Chips thrown against a router's front window drop into the space between guard and gantry leg. A sloping sheet there should lead them down along the window's inside.

Datum: the guard's outer face, at its middle; x to the right, y inward.

- The sheet's low edge is 18 inward, and it rises inward at 33 degrees.
- It is welded to a liner at x = -420 and to the guard's side wall at x = 522.3.
- Window and clamp bar, together reaching 16.7 inward, are pushed up past the low edge at assembly.
- The leg's face is at y = 215 and ends at x = -75. Between x = -376 and -266 a hatch cover stands up to 5.2 proud of it. Its lower screw, at x = -364 and 116 above the sheet's low edge, is reached from the front with the window out.

Guard and leg don't move against each other. Load: a few kilograms of chips. 80 a year.

Only chips lie on it, so this is flat sheet: DC01, 2.66 thick, laser-cut and painted with the guard. The slope comes from the way it is welded in; no bends are needed.

The low edge is straight from liner to side wall. At 18 inward it leaves 1.3 mm for the clamp bar to pass at assembly, and then a gap of 9 or so behind the pane where the chips drop out.

Up the slope there is room for (215 - 18) / cos 33° = 235 mm, but the back edge can't use all of it:

- The sheet weighs 3.7 kg, spans 942 and is some 200 wide. With 3 kg of chips it sags 2 mm if its ends are held stiffly and 9 mm if they can tilt. Of that, sin 33° goes toward the leg, which is 1 to 5 mm. An edge at 232 has only 1 mm to the leg and would touch it, so the sheet reaches 225 at x = -86. With its thickness this leaves 7 mm, and 2 at the deepest sag.
- At that depth the hatch cover's screw heads would have less than 2 mm, so the edge draws back to 212 at x = -290 and keeps to it as far as the liner, 18 from the leg. If it fell to 120 at the liner, up to 95 mm would stay open there, and chips would fall through.
- At 212 the edge lies 212 · sin 33° = 115 above the low edge, in front of the hatch cover's lower screw, so it has a notch for key and screw: 25 wide at x = -364, and back to 190. This clears the 10.5 mm screw head by 7.

To the right the edge falls to 125 at the side wall.

The model, in CadQuery:

```python
"""Chip chute, drawn flat. The origin is on the low edge, in line with the guard's middle; y runs up the slope, and the metal lies below z = 0."""

import cadquery as cq

GAUGE_12 = 2.66
GUARD_L = 1050
WINDOW = (840, 1000)
POST_W = (GUARD_L - WINDOW[0]) / 2
CHUTE_EDGE = [(340, 155), (-86, 225), (-290, 212)]  # the crowned back edge, up the slope; it keeps clear of the leg as the sheet sags
KEY_NOTCH = [(-351.5, 212), (-351.5, 190), (-376.5, 190), (-376.5, 212)]  # the key's way to the hatch cover's lower screw


left, right = POST_W - GUARD_L / 2, GUARD_L / 2 - GAUGE_12
sheet = (
    cq.Workplane("XY")
    .polyline([(left, 0), (right, 0), (right, 125), *CHUTE_EDGE, *KEY_NOTCH, (left, 212)])
    .close()
    .extrude(-GAUGE_12)
)

result = sheet
```
